- One of six tall legs under a crate washer. It carries the water tank and, above it, a sloping wash tunnel. The rear pair stands left and right.
- Heights are above the floor, on the leg's centre line. A 50 mm square foot plate ends at 75 mm.
- The tank's vertical side wall runs from 62 to 492 mm. The tank's rim leaves a gap 51 mm wide for the leg.
- The tunnel's side wall lies in the same plane and begins at 641 mm. A door track juts out over the leg with its underside at 682 mm. Tunnel and track fall 12.5° toward the loading end.
- A 2 mm cap must fit between leg and track.
- Load: 2,230 kg brimful on six legs, 3.6 kN each. Allow double for an uneven floor.
- Tank and tunnel are 304 stainless. All is hosed daily and splashed with dilute peracetic acid.
- 80 a year.

The leg has to join two walls that share one plane, so a straight tube with a flat side does it without brackets. I saw it from 50 × 50 × 2 mm tube in 304, which welds to both walls and stands the wash water. At 80 a year, stock tube needs no tooling.

On an uneven floor it carries 7.3 kN: 7,300 / 374 mm² = 20 MPa. The weight enters at the leg's face, 25 mm off its axis, which adds 7,300 × 25 / 5,660 mm³ = 32 MPa. Together that is about a quarter of 304's yield, so 2 mm of wall is enough.

The leg is 603 mm long on its axis. Its foot is square, and its top is cut at 12.5°, parallel to the door track. With the cap on, about 2 mm stays free under the track. A square top would touch it on the low side, where the track lies 5.5 mm lower. The cut slopes only along the machine, so the same piece serves left and right.

The model, in build123d:

```python
"""Rear leg, upright on its foot: z = 0 lies 75 mm above the floor, and +y points to the loading end."""

import math
from build123d import *

PLATE = 2  # tank, end plates
TUBE = 50  # legs and rails, square
TUBE_WALL, TUBE_R = 2, 4
SLOPE = 12.5
SIN, COS, TAN = (f(math.radians(SLOPE)) for f in (math.sin, math.cos, math.tan))
TUNNEL_Y, TUNNEL_Z = -145, 1458
ALONG, UP = Vector(0, COS, -SIN), Vector(0, SIN, COS)
LOW_TRACK_H = 40
LEG_Y = (0, 1480, 3540)
LEG_FOOT_Z = 75


def tunnel_point(x, u, h):
    return Vector(x, TUNNEL_Y, TUNNEL_Z) + ALONG * u + UP * h


def tunnel_u(y, h):
    """How far along the tunnel its level h passes over y."""
    return (y - TUNNEL_Y - h * SIN) / COS


def tunnel_z(y, h):
    """How high the tunnel's level h lies over y."""
    return tunnel_point(0, tunnel_u(y, h), h).Z


def leg_top(y):
    return tunnel_z(y, LOW_TRACK_H - 2 * PLATE)


length = leg_top(LEG_Y[2]) - LEG_FOOT_Z
wide = TUBE
high = TUBE
mitre = SLOPE

with BuildPart() as tube:
    with BuildSketch():
        RectangleRounded(wide, high, TUBE_R)
        RectangleRounded(wide - 2 * TUBE_WALL, high - 2 * TUBE_WALL, TUBE_R - TUBE_WALL, mode=Mode.SUBTRACT)
    extrude(amount=length + high * bool(mitre))
    if mitre:
        split(bisect_by=Plane(Location((0, 0, length), (-mitre, 0, 0))), keep=Keep.BOTTOM)

result = tube.part
```
